- Carries the upper run of a small conveyor belt, 38 wide, between its two end rollers.
- Datum: the infeed end and top face of an aluminium beam, 40 wide and 888 long. The rollers are 39 wide and their tops stand 2 above that face.
- The beam's top slot: mouth 6.2, lips 2.2 thick, 12 wide below them, 8 deep. The M5 nuts stocked for it are 12 long.
- Up to 20 N of jars rest on the belt, which drags toward the far end with about 6 N.
- Indoors, over a 20 °C range. The strip must not pass the beam's end.
- Nothing may stand above the sliding face.
- 20 a year.

The belt needs a slippery, continuous bed level with the rollers. HDPE slide profile does that and only has to be sawn, notched and drilled. The top is 39 wide and 2 thick, which brings it level with the roller tops. Two toes, 7.8 across, hook under the 6.2 mouth, so the strip slides in from the end and can't lift.

HDPE grows about 0.17 mm per metre and degree: 876 x 0.00017 x 20 = 3 mm. Held at both ends it would buckle up under the belt. I hold it at one point, 30 from the infeed end, so the drag pulls it straight. There the foot has a notch of 12.5 for a 12 mm slot nut, and a 5.5 hole lets a set screw through to jam that nut below the surface. At 876 long, the strip leaves 12 of beam for growth.

CAD program (CadQuery, mm):

```python
"""Slide strip."""

import cadquery as cq

CLEAR = {3: 3.4, 4: 4.5, 5: 5.5, 6: 6.6}
EASY = 0.2
WIDE_SLOT = (6.2, 2.2, 12, 6.2, 8, 5)
BEAM = 40
BEAM_L = 888
IDLER_D = 44
ROLLER_W = 39
STRIP_L = BEAM_L - 12
STRIP_NUT_X, STRIP_NOTCH = 30, 12.5  # a slot nut lies in a notch of the strip's foot near the infeed end; the far end is free to grow

mouth, lip = WIDE_SLOT[:2]
rise, neck, lip = (IDLER_D - BEAM) / 2, mouth / 2 - EASY, lip + EASY
half = [
    (ROLLER_W / 2, rise),
    (ROLLER_W / 2, 0),
    (neck, 0),
    (neck, -lip),
    (neck + 1, -lip),
    (neck + 1, -lip - 1.5),
    (1.4, -lip - 1.5),
    (1.4, 0),
]

strip = (
    cq.Workplane("YZ")
    .polyline(half + [(-y, z) for y, z in half[::-1]])
    .close()
    .extrude(STRIP_L)
    .edges("|X and >Z")
    .fillet(0.5)
)

notch = (
    cq.Workplane("XY", origin=(STRIP_NUT_X, 0, -WIDE_SLOT[4]))
    .box(STRIP_NOTCH, ROLLER_W, WIDE_SLOT[4], centered=(True, True, False))
)

screw_hole = (
    cq.Workplane("XY", origin=(STRIP_NUT_X, 0, 0))
    .circle(CLEAR[5] / 2)
    .extrude(rise)
)

result = strip.cut(notch).cut(screw_hole)
```
